A toy box's lid needs a rear skirt that carries its half of two hinges. The datum lies on the hinge axis, midway between the lower rear corners of the lid sides.

- Lid: 100 mm wide, 30 mm high outside.
- Lid sides: 3 mm thick, with notches 5.8 mm tall centred 9 and 21 mm up.
- Lid top: 3 mm thick, flush above, with seven tabs 5.7 mm long at 12.4 mm pitch.
- Hinges: centred 25 mm to each side, each a stack 16.2 mm wide with eyes of 4.5 mm radius round the axis.
- Two knuckles per hinge belong to this skirt, 3.3 mm either side of the hinge's middle. Each is 3 mm thick, with one tab reaching 7.5 mm up and another from 10.5 to 13.5 mm.
- Pins of 3 × 19 mm go in from behind, between the hinges. The box wall's edge stands 2.5 mm below the axis there.
- The lid turns 48°. Quantity: 100 a year.

The skirt is laser-cut from 3 mm plywood, the thickness that its notched neighbours expect. Fingers 5.7 mm tall enter the lid sides, and 5.8 mm notches take the top's tabs.

The lower edge does the real work. It stands back 1 mm from the hinge axis, clear of the box wall's edge. Between the hinges it stands back 2.5 mm. With the wall's own 2.5 mm that makes a 5 mm gap, through which a 3 mm pin can be brought in and pushed outward.

At each hinge a notch 16.8 mm wide and 5 mm deep gives the eyes 0.3 mm at the sides and 0.5 mm above. Two 3.1 mm slots run on up to 7.55 mm for the near tabs, and two 3.1 mm square holes centred 12 mm up take the far ones. The 2.9 mm of wood left between slot and hole separates the two seats.

The part in build123d (millimetres):

```python
"""Lid rear."""

from build123d import *

PLY = 3  # set to the measured sheet for each batch: notches, tenons and layers follow it
FIT = 0.1  # glue room of a finger or tab in its notch
BOX = 100  # the body is a cube
INSIDE = BOX - 2 * PLY
LID_HIGH = 30
LID_FINGER, TOP_FINGERS, TOP_PITCH, SKIRT_FINGERS, SKIRT_PITCH = 5.7, 7, 12.4, 2, 12
HINGE_X = 25
EYE_ROOM = 5
HINGE_PLAY = 0.3  # between knuckles, and round the pin
KNUCKLE_STEP = PLY + HINGE_PLAY
WALL_KNUCKLES, LID_KNUCKLES = 3, 2
HINGE_WIDE = (WALL_KNUCKLES + LID_KNUCKLES) * KNUCKLE_STEP - HINGE_PLAY
TAB_NEAR, TAB_FAR = 6, 12  # from the axis to the middle of a knuckle's two tabs
RIM_RELIEF = 1  # the hinged edges stand back from the axis
PIN_WAY = 2.5  # between the hinges they stand further back, where the pins go in


def skirt_fingers(mode):
    """The fingers, or the notches for them, on a skirt's two upright edges."""
    with BuildSketch() as rows:
        with Locations((0, LID_HIGH / 2)), GridLocations(BOX - PLY, SKIRT_PITCH, 2, SKIRT_FINGERS):
            Rectangle(PLY, LID_FINGER + FIT * (mode == Mode.SUBTRACT))
    return rows.sketch


def top_notches():
    """The notches for the lid top's tabs in a skirt's upper edge."""
    with BuildSketch() as row:
        with Locations((0, LID_HIGH - PLY / 2)), GridLocations(TOP_PITCH, 0, TOP_FINGERS, 1):
            Rectangle(LID_FINGER + FIT, PLY)
    return row.sketch


def hinge_cuts(knuckles):
    """What a hinged edge along y = 0 loses: its reliefs, the room for the eyes, and the seats of the knuckles' tabs."""
    with BuildSketch() as cuts:
        Rectangle(BOX, 2 * RIM_RELIEF)
        Rectangle(2 * HINGE_X, 2 * PIN_WAY)
        with GridLocations(2 * HINGE_X, 0, 2, 1):
            Rectangle(HINGE_WIDE + 2 * HINGE_PLAY, 2 * EYE_ROOM)
            with GridLocations(2 * KNUCKLE_STEP, 0, knuckles, 1):
                Rectangle(PLY + FIT, 2 * TAB_NEAR + PLY + FIT)
            with GridLocations(2 * KNUCKLE_STEP, 2 * TAB_FAR, knuckles, 2):
                Rectangle(PLY + FIT, PLY + FIT)
    return cuts.sketch


def make_lid_front():
    with BuildPart() as skirt:
        with BuildSketch():
            Rectangle(INSIDE, LID_HIGH, align=(Align.CENTER, Align.MIN))
            add(skirt_fingers(Mode.ADD))
            add(top_notches(), mode=Mode.SUBTRACT)
        extrude(amount=PLY)
    return skirt.part


with BuildPart() as skirt:
    add(make_lid_front())
    extrude(hinge_cuts(LID_KNUCKLES), amount=PLY, mode=Mode.SUBTRACT)

result = skirt.part
```
